- Closes the top or bottom of a robot's sprung bumper and stiffens it. Each bumper has two, and each robot two bumpers: 200 a year.
- Datum: the bumper's outer front face and its middle.
- Bumper face: 2 mm steel strip, 64 mm high and 746 mm wide, with ends that turn back to 110 mm. The corners have an outside radius of 50 mm.
- Behind it a fixed tray, reaching 205 mm to each side, begins at 110 mm. The bumper moves 30 mm toward it.
- A person may step on a corner with 800 N. Arms on the tray's sides, at 209 mm to each side of the middle, reach in between the two plates and carry the bumper.
- Humid air; the face is painted.

On its own the face is a 2 x 64 mm strip. A step on the corner bends it with 800 x 164 = 131,000 N mm, which gives 96 MPa, and it would twist as well. With a plate along each edge the section becomes a channel, and the bending stress at the arms falls to about 18 MPa. The channel is open at the back, so it still twists. A foot 30 mm behind the front face stands 56 mm from the shear centre, and the torque of 800 x 56 = 45,000 N mm bends the two plates in their own planes. That adds about 60 MPa where they meet the face. Together it is just under 80 MPa, and DC01 yields at 140 MPa or more. Sheet of 1.5 mm is enough for that.

The outline follows the inside of the face: 742 mm wide, with 48 mm corner radii, so the edge can be welded all along. At the ends the plate is as deep as the face's returns.

In the middle it reaches back only to 66 mm. With the bumper fully pressed, 14 mm remain to the tray. Slopes of 30 mm on each side join the two depths.

The plate is flat, so laser cutting makes its outline in one step. Its edges are then brushed off by 0.3 mm. DC01 welds to the face and is painted with it.

CAD program (build123d, mm):

```python
"""Bumper plate."""

from functools import cache
from build123d import *

THIN = 1.5
SHEET = 2
EDGE_BREAK = 0.3  # cut edges that a hand meets are brushed off so far, before folding and coating
TRAY_X = 205
BUMPER_W = 746
BUMPER_R = 50
BUMPER_RETURN = 110
BUMPER_DEEP = 66


def break_edges(part, t, size, where=None):
    """Chamfers both edges of a sheet's outline and windows, or those whose middle 'where' picks; round holes stay square."""
    def on_cut(edge):
        sides = [face.normal_at(edge @ 0.5) for face in part.faces() if edge in face.edges()]
        return sides[0].get_angle(sides[-1]) > 60 and not edge.is_closed and abs(edge.length - t) > 0.01

    if size:
        chamfer([edge for edge in part.edges() if (not where or where(edge @ 0.5)) and on_cut(edge)], size)


@cache
def make_bumper_plate(edge=EDGE_BREAK):
    x, notch = BUMPER_W / 2 - SHEET, TRAY_X + 80
    with BuildPart() as plate:
        with BuildSketch() as shape:
            Polygon((-x, SHEET), (x, SHEET), (x, BUMPER_RETURN), (notch + 30, BUMPER_RETURN), (notch, BUMPER_DEEP), (-notch, BUMPER_DEEP), (-notch - 30, BUMPER_RETURN), (-x, BUMPER_RETURN), align=None)
            fillet(shape.vertices().group_by(Axis.Y)[0], BUMPER_R - SHEET)
        extrude(amount=THIN)
        break_edges(plate, THIN, edge)
    return plate.part


result = make_bumper_plate()
```
